Needed: the plug face of a Type 2 vehicle connector (IEC 62196-2), single-phase, 230 V, 32 A. 30,000 a year.

Depths run from the rim, positions from the earth pin's axis, flat side up.

- Car inlet: 6 mm power pins at the centre, 16 mm to either side, and (unused) at ±8, 13.9 below; 3 mm signal pins at ±8, 11.2 above. It needs a well 51.8 mm across, flat at 18.9, 35.5 deep, with pin tubes ending 8 deep.
- Car's lock pin: 26 deep, from above or either side; 64.5 mm free across.
- Five sockets: collars 11.5 (power) or 7.2 mm across, fronts 38.5 deep, O-rings of 13 or 8.5 mm behind. Ahead of the collars, fingers 8.8 (over their springs) or 4.5 mm across; the longest, earth's, end 10.5 deep.
- Retaining plate: 45.6 deep, screws 16.5 above and below.
- Handle: grips a 60.4 mm disc, 38.5 to 41.5 deep.
- Rubber sleeve: seals on 54 mm, 44 to 52 deep.
- Lead pulled with 200 N while locked; rain, −25 to +50 °C.

Seven pins must find their places, so the tubes have to stay true. I mould the nose in flame-retardant PA6 with 30% glass, which is stiff and insulates.

The tubes round the sockets have walls of about 2 mm. Each of their mouths narrows to 0.5 mm over its pin, which guides the pin and keeps fingers off the socket. The two unused tubes are open in front and closed at the floor, because a three-phase car has pins there too.

Behind the floor each socket has a chamber of its own, with a shoulder for its collar. The power chambers are 12 mm wide and flare at 20° to 13.2 mm, so the 13 mm O-ring enters without being cut.

Three lands, 63 mm across, carry lock pockets about 4.3 mm deep. In front of a pocket 7.5 mm of land remains, 13 mm wide: 200 / (13 × 7.5) = 2 MPa when the lead is pulled. Slides form the pockets.

A 3 mm flange locks into the handle, and a round spigot behind it seats the sleeve.

CAD program (build123d, mm):

```python
"""Nose."""

import math
from build123d import *

DRAFT = 0.6
ROOT = 0.6
PILOT = 2.4  # for 2.9 mm thread-forming screws
WELL_R, WELL_FLAT, WELL_DEPTH, TUBE_SINK, NOSE_WALL = 25.9, 18.9, 35.5, 8, 3
POLES = {"N": (16, 0), "PE": (0, 0), "L": (-16, 0)}  # L1 lies on the side of PP, N on that of CP
EMPTY_POLES, PILOTS = [(-8, -13.9), (8, -13.9)], {"PP": (-8, 11.2), "CP": (8, 11.2)}
LOCKS, LOCK_Z, LOCK_W, LOCK_L, LOCK_FLOOR = [(0, WELL_FLAT), (90, WELL_R), (-90, WELL_R)], -26, 9, 8, 1.2
LAND_T, LAND_W, LAND_Z = 5.6, 13, -14.5  # lands round the lock pockets, 63 across in the inlet's 64.5 groove
POWER = dict(tube=13.8, room=9.6, pin=6, pinch=0.4, mouth=0.5, body=8, cord=2.5, collar=11.5, barrel=5.6, wire=3.6,
             length=25, bore=23, land=3, relief=22, slit=20, spring=5)
SIGNAL = dict(tube=9.3, room=5.3, pin=3, pinch=0.2, mouth=0.4, body=4.5, cord=2, collar=7.2, barrel=3, wire=1.3,
              length=15.5, bore=11, land=2, relief=8.8, slit=10)
SOCKETS = {"N": POWER, "PE": dict(POWER, length=28), "L": POWER,  # earth makes first, then power, proximity and pilot
           "PP": dict(SIGNAL, length=18, bore=13), "CP": SIGNAL}
PLACES = POLES | PILOTS
COLLAR = 2
GLAND = 3.3
FLOAT = 0.25
END_FLOAT = 0.2
NOSE_BACK, FLANGE_R, FLANGE_T, SPIGOT_R, SPIGOT_END = -WELL_DEPTH - NOSE_WALL, 30.2, 3, 27, -52
LEAD_IN, LEAD_IN_ANGLE = 1.6, 20  # at each chamber's mouth, which is wider than its O-ring (ISO 3601-2)
RETAINER_Z = NOSE_BACK - COLLAR - GLAND - END_FLOAT - LEAD_IN
RETAINER_SCREWS = [(0, -16.5), (0, 16.5)]
CUT, KEEP = Mode.SUBTRACT, Mode.INTERSECT


def tan(degrees):
    return math.tan(math.radians(degrees))


def post(d, root, tip, draft=DRAFT, mode=Mode.ADD):
    """A round boss or hole along Z, d across at its tip and wider toward its root."""
    length, plane = abs(tip - root), Plane((0, 0, root), x_dir=(1, 0, 0), z_dir=(0, 0, tip - root))
    add(Solid.make_cone(d / 2 + length * tan(draft), d / 2, length, plane) if draft
        else Solid.make_cylinder(d / 2, length, plane), mode=mode)


def rib(dx, dy, root, tip, draft=DRAFT, mode=Mode.ADD):
    """A square rib or pocket along Z, dx by dy at its tip and wider toward its root."""
    length = abs(tip - root)
    more = 2 * length * tan(draft)
    shape = Solid.extrude_taper(Face.make_rect(dx + more, dy + more), (0, 0, length), draft)
    add(Pos(Z=root) * Rot(X=180 * (tip < root)) * shape, mode=mode)


def pad(outline, z0, z1, draft=0, mode=Mode.ADD):
    """An outline at z0, raised to z1 with draft."""
    with BuildPart() as part:
        with BuildSketch(Plane.XY.offset(z0)):
            add(outline)
        extrude(amount=z1 - z0, taper=draft)
    add(part.part, mode=mode)


def prism(points, width=400, plane=Plane.YZ):
    with BuildPart() as part:
        with BuildSketch(plane):
            Polygon(*points, align=None)
        extrude(amount=width / 2, both=True)
    return part.part


def level(part, z):
    """The edges that lie at one height."""
    return part.edges().filter_by(lambda e: all(abs((e @ t).Z - z) < 0.01 for t in (0, 0.5, 1)))


def dee(r, flat, corner=0):
    """A circle with a flat top."""
    with BuildSketch() as outline:
        with Locations(Rot(Z=90)):
            Circle(r)
        with Locations((0, flat + r)):
            Rectangle(2 * r, 2 * r, mode=CUT)
        if corner:
            fillet(outline.vertices(), corner)
    return outline.sketch


def lock_places():
    """On the well's wall under each lock pocket, with Z pointing outward."""
    return [Rot(Z=turn) * Pos(0, well, LOCK_Z) * Rot(X=-90) for turn, well in LOCKS]


def chamber(size):
    """The room for a socket's collar and O-ring, with a rounded lead-in."""
    r = size["collar"] / 2 + FLOAT
    mouth, throat = (r + LEAD_IN * tan(LEAD_IN_ANGLE), RETAINER_Z), (r, RETAINER_Z + LEAD_IN)
    with BuildPart() as room:
        with BuildSketch(Plane.XZ) as section:
            Polygon((0, RETAINER_Z - 1), (r + 1, RETAINER_Z), mouth, throat, (r, NOSE_BACK), (0, NOSE_BACK), align=None)
            fillet([section.vertices().sort_by_distance(corner)[0] for corner in (mouth, throat)], 0.3)
        revolve(axis=Axis.Z)
    return room.part


with BuildPart() as lands:
    pad(dee(WELL_R + LAND_T, WELL_FLAT + LAND_T), -WELL_DEPTH, LAND_Z, DRAFT)
    chamfer(lands.edges().group_by(Axis.Z)[-1], 3)
    with BuildPart(mode=KEEP), Locations(*[Rot(Z=turn) * Pos(Y=well) for turn, well in LOCKS]):
        rib(LAND_W, 3 * LAND_T, -WELL_DEPTH, 0)
with BuildPart() as nose:
    pad(dee(WELL_R + NOSE_WALL, WELL_FLAT + NOSE_WALL), NOSE_BACK, 0, DRAFT)
    add(lands.part)
    pad(dee(WELL_R - 0.1, WELL_FLAT - 0.1), -WELL_DEPTH, 0, -DRAFT, CUT)
    chamfer(nose.faces().sort_by(Axis.Z)[-1].inner_wires()[0].edges(), 1.4)
    with Locations(*lock_places()):
        rib(LOCK_W, LOCK_L, LAND_T + 1, LOCK_FLOOR, mode=CUT)  # takes the car's lock pin
    back = NOSE_BACK - FLANGE_T
    post(2 * FLANGE_R, NOSE_BACK, back, 0)
    fillet(level(nose, NOSE_BACK).sort_by(SortBy.LENGTH)[:-1], ROOT / 2)  # as much as the handle's lip leaves room for
    post(2 * SPIGOT_R, back, SPIGOT_END)  # seat for the sealing sleeve
    fillet(level(nose, back).sort_by(SortBy.RADIUS)[0], ROOT)
    with BuildPart(mode=CUT) as room:
        post(2 * (SPIGOT_R - 2), SPIGOT_END, NOSE_BACK)
        add(prism([(WELL_FLAT, NOSE_BACK), (WELL_FLAT + 0.1, back), (SPIGOT_R, back), (SPIGOT_R, NOSE_BACK)]), mode=CUT)
        fillet(level(room, NOSE_BACK) + level(room, back).filter_by(GeomType.CIRCLE), ROOT)
    with Locations(*[Pos(*at) * Rot(Z=90) for at in RETAINER_SCREWS]):
        post(6.2, NOSE_BACK, RETAINER_Z)
        post(PILOT, RETAINER_Z, NOSE_BACK + 0.5, 0, CUT)
    for size, at in [*((SOCKETS[net], at) for net, at in PLACES.items()), *((POWER, at) for at in EMPTY_POLES)]:
        with Locations(at):
            post(size["tube"] - 0.3, -WELL_DEPTH, -TUBE_SINK - 1)
            post(size["tube"] - 2.3, -TUBE_SINK - 1, -TUBE_SINK, 45)
            if at in EMPTY_POLES:
                post(size["body"], -TUBE_SINK, -WELL_DEPTH, mode=CUT)
                continue
            post(size["collar"] + 3.3, NOSE_BACK, RETAINER_Z)  # a chamber of its own for each collar and its O-ring
            add(chamber(size), mode=CUT)
            post(size["room"], NOSE_BACK, -TUBE_SINK - 2, mode=CUT)
            post(size["pin"] + 0.5, -TUBE_SINK, -TUBE_SINK - 2, 15, CUT)
    floor = nose.faces().filter_by(Plane.XY).filter_by_position(Axis.Z, -WELL_DEPTH - 0.1, 0.1 - WELL_DEPTH).sort_by(SortBy.AREA)[-1]
    fillet(floor.edges(), 0.8)  # roots of the wall and the tubes; the inlet's block ends 2 short of them

result = nose.part
```
